- End fitting of the insulator in an outdoor 12 kV fuse cutout. It closes the end and passes the load of the live parts into the insulator's core. Both ends use the same part.
- Datum: the insulator's outer end face.
- Core: a 28 mm glass-epoxy rod on the same axis, cut to whatever length suits.
- Clamps of 38 mm bore grip the outside. One sits from 3.5 to 33.5 mm, the one at the other end from 11 to 41 mm, and both are slid along to set a contact force.
- Silicone rubber, 38 mm outside, starts at 43 mm. It is injected after the fitting is on the rod and must seal against it.
- Load: up to 21 Nm of bending when the fuse holder drops on its stops, an estimate still to be tested.
- Years of sun, rain and road dirt.
- 40,000 a year.

Water must not reach the end of the glass-epoxy rod, so the fitting is a closed cup with a 4 mm floor. At 40,000 a year a cup extruded cold from a steel slug wastes far less metal than one bored from bar, and the soft steel can still be crimped afterwards.

The cup holds 43 mm of rod. Its wall is an even 5 mm under the clamps, so the crimp squeezes the rod evenly. Before crimping the bore has 0.3 mm of play, and the outside is 38.2 mm, so that it closes to 38 mm.

At the open end a spigot of 34 mm runs on for 4 mm under the rubber. The rubber laps over it 2 mm thick and still ends flush with the metal, so the joint is not a bare butt.

The outer corner has a 3 mm radius, which ends just before the nearest clamp begins at 3.5 mm. Zinc protects the outside.

The model, in CadQuery:

```python
"""End cap."""

import math
import cadquery as cq

INSULATOR_L, HOUSING_L, TRUNK_D = 360, 274, 38
ROD_D = 28
END_FLOOR, END_R = 4, 3
SPIGOT_D, SPIGOT_L = 34, 4  # the rubber seals over the fittings' ends


def uncrimped(d, play):
    """What a fitting's diameter is while its bore has this play on the rod."""
    return round(math.sqrt(d ** 2 + (ROD_D + play) ** 2 - ROD_D ** 2), 2)


play = 0  # drawn as crimped on the rod; 0.3 gives the cap as it is made, before crimping

length = (INSULATOR_L - HOUSING_L) / 2
result = (
    cq.Workplane("XY")
    .circle(uncrimped(TRUNK_D, play) / 2)
    .extrude(length)
    .faces(">Z")
    .workplane()
    .circle(uncrimped(SPIGOT_D, play) / 2)
    .extrude(SPIGOT_L)
    .faces("<Z")
    .edges()
    .fillet(END_R)
    .faces(">Z")
    .workplane()
    .hole(ROD_D + play, length + SPIGOT_L - END_FLOOR)
)
```
